- Outer half of a multirotor's arm, from its folding joint to its motors. Distances are from the inner end.
- The joint's sleeve, bored 80.4, covers the first 86 mm, with M4 pegs from both sides at 21 and 64.
- Motor and controller sleeves, also bored 80.4, cover everything from 827 outward. A lamp holder begins at 1,134.
- Their side screws: M5 at 994, 1,036 and 1,116, and M6 at 1,078.
- The rotors' axis is at 1,064; together they lift 1,420 N at peak.
- Leads come in through the joint in a 25 mm conduit that ends at 76, run on loose, and leave through 25 mm grommets above and below at 744.
- 240 a year, flown in rain.

The tube is a cantilever from the joint's sleeve. At the sleeve's mouth the moment is 1,420 N x 978 mm = 1.39 kN m. An 80 x 3 tube has a section modulus of 13.5 cm³, so it sees 103 MPa, under half the yield of 6061-T6.

The 25 mm grommet holes lie top and bottom, where bending is highest, but they are far out. The moment there is 455 N m, and the nominal stress in what is left of the section about 54 MPa. All the peg and screw holes are in the sides, near the neutral axis.

The tube is sawn to 1,132 mm, which stops 2 mm short of the lamp holder, and is drilled in one jig so that joint and motors line up. The 0.4 mm difference from the sleeves' bores is room for epoxy. It is anodised.

CAD program (build123d, mm):

```python
"""Outer tube; z runs outward from its inner end, and x points up."""

from build123d import *

MOTOR_R = 2200  # rotor axes from the centre
ARM_D, ARM_WALL = 80, 3
CLEAR = {3: 3.4, 4: 4.5, 5: 5.5, 6: 6.6, 8: 8.2, 12: 12.5, 16: 17}
GROMMET_D = 25
FOLD_R = 1112
FOLD_SEAT = 24
FOLD_PEGS = (45, 88)
TUBE_TO = 2268
POD_PEGS = (-70, -28, 52)
POD_BOLT = 14
POD_LEAD_X = -320  # where the leads come out of the arm
UNDER = (Align.CENTER, Align.CENTER, Align.MAX)
SIDES = (-1, 1)


def drill(d, depth):
    """A hole down from each current location."""
    Cylinder(d / 2, depth, align=UNDER, mode=Mode.SUBTRACT)


def facing(origin, normal):
    return Plane(origin=origin, z_dir=normal).location


OUTER_TUBE_L = TUBE_TO - FOLD_R - FOLD_SEAT
OUTER_TUBE_HOLES = [(CLEAR[4], x - FOLD_SEAT, side * 90) for x in FOLD_PEGS for side in SIDES]
OUTER_TUBE_HOLES += [(CLEAR[5], MOTOR_R + x - FOLD_R - FOLD_SEAT, side * 90) for x in POD_PEGS for side in SIDES]
OUTER_TUBE_HOLES += [(CLEAR[6], MOTOR_R + POD_BOLT - FOLD_R - FOLD_SEAT, side * 90) for side in SIDES]
OUTER_TUBE_HOLES += [(GROMMET_D, MOTOR_R + POD_LEAD_X - FOLD_R - FOLD_SEAT, angle) for angle in (0, 180)]
d = ARM_D
wall = ARM_WALL
length = OUTER_TUBE_L
holes = OUTER_TUBE_HOLES

with BuildPart() as piece:
    with BuildSketch():
        Circle(d / 2)
        Circle(d / 2 - wall, mode=Mode.SUBTRACT)
    extrude(amount=length)
    for size, z, angle in holes:
        with Locations(Rot(0, 0, angle) * facing((d / 2, 0, z), (1, 0, 0))):
            drill(size, d / 4)

result = piece.part
```
